We need the moving block that carries a torch bridge along a welding carriage. Measure y toward the web and z up from the front guide rod's axis.

- Rods: 16 mm, at y 0 and 56. Bushes are 20 outside and 16 long, two a rod, each with a 3 mm wiper.
- Lead screw at y 28, z 0. Its flanged nut has a 16 mm body and two M3 screws, 24 apart along y.
- The bridge sits at z 27.5 above a cover slot from y -14 to 5, with a 12 x 17 mm pocket, 2 deep, centred at y -4.5, and one M6 screw.
- Position switches sense a steel M3 screw head at y 69, from z -16.

Stroke is 160 mm between faces 234 apart, buffers included. Keep within y -14 to 84 and z -14.5 to 14.5, except in the slot. The torch end puts 30 N down at y 149. Some grit gets in. Volume: 200 yearly.

Four bushes and a nut must share parallel axes, so this is one block of 6061-T6 with all their seats bored through in one set-up. Anodising protects it.

The stroke leaves 74 mm for block and buffers. I take 44 mm: two bushes and two wipers need 38, and 30 mm remain for rubber. The body is 87 x 26 mm, enough to surround both rods and still clear what lies above and below.

Only a neck rises through the slot. It is 17 mm across the 19 mm slot, so it has 1 mm each side, and its top enters the bridge's pocket by 2 mm to stop the bridge from turning on its single screw. The load acts 153.5 mm from the neck's centre: 30 x 153.5 = 4,600 N mm, about 9 MPa in a section of 12 x 17 mm, less its rounded corners and the M6 thread.

The nut's threads lie between the bush seats. A small thread underneath takes the screw that the switches sense.

The model, in CadQuery:

```python
"""Saddle. The front guide rod's axis is at y -7, z 127 here; x runs along it from the block's middle."""

import cadquery as cq

PITCH = {3: 0.5, 4: 0.7, 5: 0.8, 6: 1.0, 8: 1.25}
TAP_DRILL = {3: 2.5, 4: 3.3, 5: 4.2, 6: 5.0, 8: 6.8}
RUN_OUT = 3  # pitches drilled beyond a blind thread
LEAD_IN = 0.5
PLAY = 0.05
SLOT_Y = (-21, -2)
NECK_L, NECK_W, NECK_R, NECK_SUNK, NECK_TAP = 12, 17, 3, 2, 11
NECK_Y = sum(SLOT_Y) / 2
ROD_Y = (-7, 49)
ROD_Z = 127
LEAD_Y = sum(ROD_Y) / 2
BUSH_D = 20
SADDLE_L, SADDLE_Y, SADDLE_H = 44, (-20, 67), 26
NUT_D = 16
NUT_PCD = 24
NUT_TAP = 8
SWITCH_RAIL_Y = 62
TARGET_TAP = 6
BASE_Z = 154.5
SIDES = (-1, 1)


def tapped(body, face, places, size, depth):
    """A blind thread with its drilled run-out."""
    body = body.copyWorkplane(face).pushPoints(places).hole(size, depth)
    return body.copyWorkplane(face).pushPoints(places).hole(TAP_DRILL[size], depth + RUN_OUT * PITCH[size])


NUT_SCREWS = [(0, s * NUT_PCD / 2) for s in SIDES]
SADDLE_BOTTOM, SADDLE_TOP, NECK_TOP = ROD_Z - SADDLE_H / 2, ROD_Z + SADDLE_H / 2, BASE_Z + NECK_SUNK

# Workplanes on the faces, each with its normal out of the material
left = cq.Workplane("ZY", origin=(-SADDLE_L / 2, LEAD_Y, ROD_Z))
top = cq.Workplane("XY", origin=(0, NECK_Y, NECK_TOP))
bottom = cq.Workplane("YX", origin=(0, SWITCH_RAIL_Y, SADDLE_BOTTOM))

neck = (
    cq.Workplane("XY", origin=(0, NECK_Y, SADDLE_TOP))
    .rect(NECK_L - PLAY, NECK_W - PLAY)
    .extrude(NECK_TOP - SADDLE_TOP)
    .edges("|Z")
    .fillet(NECK_R)
)

saddle = (
    cq.Workplane("XY", origin=(0, sum(SADDLE_Y) / 2, ROD_Z))
    .box(SADDLE_L, SADDLE_Y[1] - SADDLE_Y[0], SADDLE_H)
    .copyWorkplane(left)
    .pushPoints([(0, y - LEAD_Y) for y in ROD_Y])
    .hole(BUSH_D)
    .faces("<X or >X")
    .edges("%CIRCLE")
    .chamfer(LEAD_IN)
    .copyWorkplane(left)
    .pushPoints([(0, 0)])
    .cskHole(NUT_D, NUT_D + 2 * LEAD_IN, 90)
    .union(neck)
)
saddle = tapped(saddle, left, NUT_SCREWS, 3, NUT_TAP)
saddle = tapped(saddle, top, [(0, 0)], 6, NECK_TAP)
saddle = tapped(saddle, bottom, [(0, 0)], 3, TARGET_TAP)

result = saddle
```
